In a two-jaw teaching gripper, two posts stand on a lower plate, which also steadies the foot of the motor-driven jaw. Design that plate.

Measure from the first post's axis, with y toward the second post and x toward the jaws:
- M3 screws clamp the posts at (0, 0) and (0, 51.5).
- A round brass journal, 5.0 mm in diameter, turns at (0, 30.4) and pushes sideways with up to 20 N. It covers the height from 0.5 mm below the plate's underside to 2.5 mm above it.
- The servo's case begins 3.2 mm above the underside.
- Jaw columns swing outward from straight ahead, up to 66.5°, about the axes at (0, 0) and (0, 30.4). They stay at least 27.7 mm from their own axis.
- Pupils assemble it, and must not be able to fit it the wrong way round.
- Dry indoor use, with the mechanism in view; 2,000 a year, with no budget for tooling.

A plain flat plate does this job, so I laser-cut it from 2.5 mm clear acrylic, which hides nothing. At that thickness the journal ends flush with the top face, and the servo's case stays 0.7 mm clear.

The journal runs directly in the acrylic, in a 5.2 mm hole. Pressure is only 20 N / (5 × 2.5 mm) = 1.6 MPa, so a separate bush would add cost for nothing.

The journal does not lie midway between the posts, so a plate with one bearing hole could be fitted wrongly. I cut the hole twice, at y = 30.4 and y = 21.1. Turned end for end or upside down, the plate still fits. The web between the two holes is 4.1 mm wide.

The outline is 17 × 62 mm with 3 mm corners. It leaves 3.6 mm outside each 3.3 mm post hole, and the corner beyond the second post lies 27 mm from the journal's axis, inside the columns' sweep.

The model, in CadQuery:

```python
"""Lower frame plate."""

import cadquery as cq

SHEET = 2.5
M3_HOLE = 3.3
MODULE = 1.9
TEETH = 16
AXIS_GAP = MODULE * TEETH
PIVOT_PLAY = 0.2  # on the diameter
JOURNAL_NUT_D = 5.0  # the brass journal at the foot of the driven jaw
POST_PITCH = 51.5
FRAME_LENGTH = 62.0
FRAME_WIDTH = 17.0
FRAME_CORNER = 3.0


def frame_profile(rear):
    """The plate's outline from x = -rear to its front edge at x = FRAME_WIDTH / 2, with the holes for both posts."""
    return (
        cq.Sketch()
        .push([((FRAME_WIDTH / 2 - rear) / 2, POST_PITCH / 2)])
        .rect(rear + FRAME_WIDTH / 2, FRAME_LENGTH)
        .reset()
        .vertices()
        .fillet(FRAME_CORNER)
        .reset()
        .push([(0, 0), (0, POST_PITCH)])
        .circle(M3_HOLE / 2, mode="s")
        .reset()
    )


result = (
    cq.Workplane("XY")
    .placeSketch(frame_profile(FRAME_WIDTH / 2))
    .extrude(SHEET)
    # Lower bearing of the driven jaw, cut twice so that the plate fits either way round
    .faces(">Z")
    .workplane(origin=(0, 0, 0))
    .pushPoints([(0, AXIS_GAP), (0, POST_PITCH - AXIS_GAP)])
    .hole(JOURNAL_NUT_D + PIVOT_PLAY)
)
```
